Two video antennas with stalks of 3 to 3.5 mm must stand up at the tail of a quadcopter and survive being bent flat in a crash. The holder lives between a 2 mm shelf and the deck, whose underside is 7 mm above the shelf's underside. It surrounds two 5 mm spacers at (86, ±9.5) mm from the craft's centre, x aft. The shelf's tail ends at x 89.1; it is 25.2 mm wide, with end corners of 3.1 mm radius, and ahead of x 84 the shelf widens to 32 mm, with 1.2 mm radius in the inside corners. The deck is 2 mm thick, and near the centre line its rear edge lies at x 87.3 or less. The holder goes in from behind, after which 6 mm screw heads and a straight driver must pass down both spacer axes. Allow for 300 a year.

Bending flat and springing back calls for an elastomer, so this is TPU, injection moulded; the mould is dear for 300 a year, but it gives smooth tapered bores.

Two 9 mm collars fill the height between shelf and deck. Their bores narrow from 5.2 to 4.8 mm and grip the spacers. A recess 1.9 mm high takes the 2 mm shelf, so the collars sit squeezed by 0.1 mm, and a skirt behind the shelf's end stops them creeping forward.

A stem 2.8 mm thick and 7.5 mm wide rises behind the deck and forks. Thin fore and aft, it folds that way. The left socket stands behind its screw axis at x 92. The right branch passes inboard of the other screw, then curls forward to a socket at x 79.5, so a driver reaches both screws. Each socket tapers from 3.6 to 2.8 mm and stretches on the stalk.

CAD program (CadQuery, mm):

```python
"""Twin antenna holder. Two collars that sit on the shelf's tail, round its spacers, and a Y for two video antennas. It slides in from behind."""

import cadquery as cq

PLATE_T = 2  # shelf and deck
EDGE_WALL = 1.5  # least laminate beside an M3 hole or its countersink
INSIDE_R = 1.2  # least inside corner of the shelf, for a 2 mm cutter
M3_HOLE = 3.2
SUNK_D = 6
BAY_H = 22
SHELF_H = 15
TAIL_POST = (86, 9.5)
POST_D = 5
SQUEEZE = 0.1  # of a soft face against a plate
GRIP_BORE, GRIP_MOUTH = POST_D - 0.2, POST_D + 0.2  # a bore on a spacer narrows from its lead-in to its grip
COLLAR_D, COLLAR_H = 9, BAY_H - SHELF_H
SHELF_END_R = M3_HOLE / 2 + EDGE_WALL  # the shelf's tail reaches so far past its holes, under the collars and up to their skirt
SHELF_END = (TAIL_POST[0] + SHELF_END_R, TAIL_POST[1] + SHELF_END_R)
SHELF_FLANK_X = 84
STEM_X, STEM_T, STEM_W = 89.5, 2.8, 7.5
STEM_FRONT, STEM_BACK = STEM_X - STEM_T / 2, STEM_X + STEM_T / 2
FORK_H, CURL_R = 19.5, 6  # from that height the right branch curls forward
SOCKET_D, SOCKET_H = 6, 6
SOCKET_MOUTH, SOCKET_GRIP = 3.6, 2.8  # stretches on a video antenna's stalk of 3 to 3.5
RIGHT_SOCKET = (79.5, 10, FORK_H)  # the middle of its underside
LEFT_SOCKET = (92, -10.5, 18)
BRANCH_Y = TAIL_POST[1] - SUNK_D / 2 - 0.2
BAR_EDGE = [(STEM_FRONT, 3, 2), (TAIL_POST[0], 5.2, 0), (*TAIL_POST, 0), (TAIL_POST[0] + COLLAR_D / 2 - 0.1, TAIL_POST[1], 0), (STEM_BACK, STEM_W / 2, 0)]  # between the collars
FORK = [(-STEM_W / 2, COLLAR_H, 0), (STEM_W / 2, COLLAR_H, 0), (STEM_W / 2, 15, 4), (BRANCH_Y, 18, 2), (BRANCH_Y, FORK_H, 0), (0, FORK_H, 1.5),
        (-5, LEFT_SOCKET[2] + SOCKET_H, 4), (LEFT_SOCKET[1], LEFT_SOCKET[2] + SOCKET_H, 0), (LEFT_SOCKET[1], FORK_H, 0), (-STEM_W / 2, FORK_H, 2.5)]  # (y, z, radius)
FORK_PLAN = [(STEM_FRONT, TAIL_POST[1], 0), (STEM_FRONT, -5, 4), (90.5, -9, 0), (93.5, -9, 0), (STEM_BACK, -5, 4), (STEM_BACK, TAIL_POST[1], 0)]
CURL_PLAN = [(STEM_BACK, 1, 0), (STEM_BACK, BRANCH_Y, 0), (85, BRANCH_Y, 3), (*RIGHT_SOCKET[:2], 0), (78, 7.5, 0), (84, 3.2, 6)]


def pair(*places):
    """Each place and its mirror about the centre line."""
    return [(x, side * y) for x, y in places for side in (1, -1)]


def flipped(corners):
    return [(x, -y, r) for x, y, r in reversed(corners)]


def whole(half):
    """A symmetric outline from its half at +y."""
    return half + flipped([corner for corner in half if corner[1]])


def outline(corners):
    """A polygon whose corners each have a radius."""
    sketch = cq.Sketch().face(cq.Wire.makePolygon([cq.Vector(x, y, 0) for x, y, _ in corners], close=True))
    for x, y, r in corners:
        if r:
            sketch = sketch.vertices(cq.selectors.NearestToPointSelector((x, y, 0))).fillet(r).reset()
    return sketch


def tapered_bore(at, z0, d0, z1, d1):
    """What a core pin leaves, from z0 up to z1."""
    return cq.Solid.makeCone(d0 / 2, d1 / 2, z1 - z0, cq.Vector(at[0], at[1], z0))


RECESS_H = PLATE_T - SQUEEZE


def shelf_recess():
    """The room for the shelf's tail under the collars, open to the front."""
    front, skirt = TAIL_POST[0] - COLLAR_D, SHELF_FLANK_X + INSIDE_R
    return outline(whole([(front, TAIL_POST[1] + COLLAR_D, 0), (skirt, TAIL_POST[1] + COLLAR_D, 0), (skirt, SHELF_END[1], 0), (*SHELF_END, SHELF_END_R)]))


def collar_bores():
    return [tapered_bore(at, RECESS_H, GRIP_MOUTH, COLLAR_H, GRIP_BORE) for at in pair(TAIL_POST)]


def socket_bores():
    return [tapered_bore(at, at[2], SOCKET_GRIP, at[2] + SOCKET_H, SOCKET_MOUTH) for at in (LEFT_SOCKET, RIGHT_SOCKET)]


def under_curl(radius):
    """What lies under the right branch's curl, out to that radius."""
    front, back, low, top = RIGHT_SOCKET[0] - SOCKET_D, STEM_BACK - CURL_R + radius, FORK_H - 0.5, FORK_H + radius
    side = outline([(front, low, 0), (back, low, 0), (back, top, radius), (front, top, 0)])
    return cq.Workplane("XZ").placeSketch(side).extrude(RIGHT_SOCKET[1], both=True)


fork = (
    cq.Workplane("YZ", origin=(STEM_FRONT, 0, 0))
    .placeSketch(outline(FORK))
    .extrude(SOCKET_D)
    .intersect(cq.Workplane("XY").placeSketch(outline(FORK_PLAN)).extrude(FORK_H + CURL_R))
)
curl = (
    cq.Workplane("XY")
    .placeSketch(outline(CURL_PLAN))
    .extrude(FORK_H + CURL_R)
    .intersect(under_curl(CURL_R).cut(under_curl(CURL_R - STEM_T)))
)
holder = (
    cq.Workplane("XY")
    .pushPoints(pair(TAIL_POST))
    .circle(COLLAR_D / 2)
    .extrude(COLLAR_H)
    .union(cq.Workplane("XY").placeSketch(outline(whole(BAR_EDGE))).extrude(COLLAR_H))
    .cut(cq.Workplane("XY").placeSketch(shelf_recess()).extrude(RECESS_H))
    .union(fork)
    .union(curl)
)
for socket in (LEFT_SOCKET, RIGHT_SOCKET):
    holder = holder.union(cq.Workplane("XY", origin=socket).circle(SOCKET_D / 2).extrude(SOCKET_H))
for bore in collar_bores() + socket_bores():
    holder = holder.cut(bore)

result = holder
```
